A tube that carries sonar and cameras on an underwater vehicle swings about its own axis, and this piece is the journal at its undriven end. Take the tube's end face as zero. Inward, the tube has a 22 mm bore, 31 mm deep, with a 4.1 mm cross hole at 21.5. Outward, a fixed bronze bush begins at 0.5; its bore is 12 mm from 12 to 31.5, and the last 5 mm have two opposite notches, which end the swing by catching a 4 x 20 mm cross pin that stands square to the tube's cross hole. The motor can push against that stop with 4 N m, and the instruments load the journal sideways with up to 100 N. Everything is flooded with sea water; 15 a year.

The piece has to join a 22 mm bore to a 12 mm one, so it is a stepped pin, turned from 316 in one collet setting to keep both diameters true. 316 runs well on bronze in sea water.

The plug is 21.9 mm in diameter and reaches 29.5 mm into the tube. A 4.1 mm hole through it lets one M4 bolt carry the torque: 4 N m across 22 mm is only 180 N a side. The shoulder stops 0.3 mm short of the bush, so it limits end play without rubbing all the time.

The 11.95 mm stem has 0.05 mm of play. At 100 N it bends with 1.2 N m where the bush begins to bear, about 7 MPa. Near its tip a reamed 4 mm hole holds the stop pin, 29 mm from the tube's end, in the middle of the notches. Each end of the pin takes about 4/0.016 = 250 N.

The model, in CadQuery:

```python
"""Idle spindle. z points outward, and its zero lies 2.5 mm outside the tube's end face."""

import cadquery as cq

TILT_FLANGE = 2
SPINDLE_R = 6
SPINDLE_PLUG = -32
SPINDLE_END = 31
SPINDLE_BOLT = -24
STOP_PIN = (4, 20)
STOP_PIN_AT = 26.5
SPINDLE_SEAT_D = 22

SPINDLE_PLUG_R, SPINDLE_STEM_R = SPINDLE_SEAT_D / 2 - 0.05, SPINDLE_R - 0.025
IDLE_SHOULDER = -TILT_FLANGE - 0.3


def make_idle_spindle():
    plug, stem = SPINDLE_PLUG_R, SPINDLE_STEM_R
    spindle = (
        cq.Workplane("XZ")
        .polyline([(0, SPINDLE_PLUG), (plug - 1, SPINDLE_PLUG), (plug, SPINDLE_PLUG + 1), (plug, IDLE_SHOULDER), (stem, IDLE_SHOULDER),
                   (stem, SPINDLE_END - 1), (stem - 0.5, SPINDLE_END), (0, SPINDLE_END)])
        .close()
        .revolve(360, (0, 0), (0, 1))
    )
    bolt_hole = cq.Workplane("XZ", origin=(0, 0, SPINDLE_BOLT)).circle(4.1 / 2).extrude(SPINDLE_SEAT_D, both=True)
    pin_hole = cq.Workplane("YZ", origin=(0, 0, STOP_PIN_AT)).circle(STOP_PIN[0] / 2).extrude(2 * SPINDLE_R, both=True)
    return spindle.cut(bolt_hole).cut(pin_hole)


result = make_idle_spindle()
```
